Make the mounting for a 2.3 kg dome camera that hangs under the end of a mast on a field vehicle. The mast's arm is a level 40 × 40 × 2 mm steel tube, and its underside has a 20 mm hole on the camera's axis for the lead. The camera has a round flange, 92 mm across, with four M5 clearance holes on a 54 mm square about that axis; its screws go in from above, with 9.5 mm heads, and the nuts sit below the flange. The arm runs on 69 mm past the axis. Rain, 5 g jolts and steady vibration are normal. Sixty a year are needed.

With four screws on a 54 mm square and a 40 mm tube overhead, a flat plate welded under the tube does the job. Each screw centre is 27 mm from the arm's centre line and its head reaches in to 22.25 mm, so it clears the tube's side at 20 mm by a little over 2 mm and can be driven from above. A weld bead would fill that gap, so the plate is welded along each side of the tube only in the middle 35 mm, within the 44.5 mm between the heads.

The plate is 84 mm square, which leaves 15 mm from each hole's centre to the edge, with 12 mm corner radii. A 22 mm hole in the middle lets the lead pass under the arm's 20 mm hole without a step to chafe on.

I laser cut it from 3 mm S235, which welds to the mast and is coated with it. A 5 g jolt is 113 N, and the screws sit only 7 mm outside the tube, so even a sideways one, taken by just the 35 mm of plate along a weld, causes only some 40 MPa; the thickness serves stiffness and a weld without distortion.

The model, in build123d:

```python
"""Camera plate."""

from build123d import *

BOX = 40
CLEAR_M5 = 5.5
MAST_ARM_Z = 1310
CAMERA_TOP = 1287
CAMERA_SCREWS = 54
STANDING = (Align.CENTER, Align.CENTER, Align.MIN)
CUT = Mode.SUBTRACT


def corners_of(length, width):
    return [(i * length / 2, j * width / 2) for i in (-1, 1) for j in (-1, 1)]


def rounds(d, low, high, points=((0, 0),), plane=Plane.XY, mode=Mode.ADD):
    with Locations(*[plane.location * Pos(x, y, low) for x, y in points]):
        Cylinder(d / 2, high - low, align=STANDING, mode=mode)


def holes(d, low, high, points=((0, 0),), plane=Plane.XY):
    rounds(d, low, high, points, plane, CUT)


with BuildPart() as plate:
    with BuildSketch():
        RectangleRounded(84, 84, 12)
    extrude(amount=MAST_ARM_Z - BOX / 2 - CAMERA_TOP)
    holes(22, 0, BOX)
    holes(CLEAR_M5, 0, BOX, corners_of(CAMERA_SCREWS, CAMERA_SCREWS))

result = plate.part
```
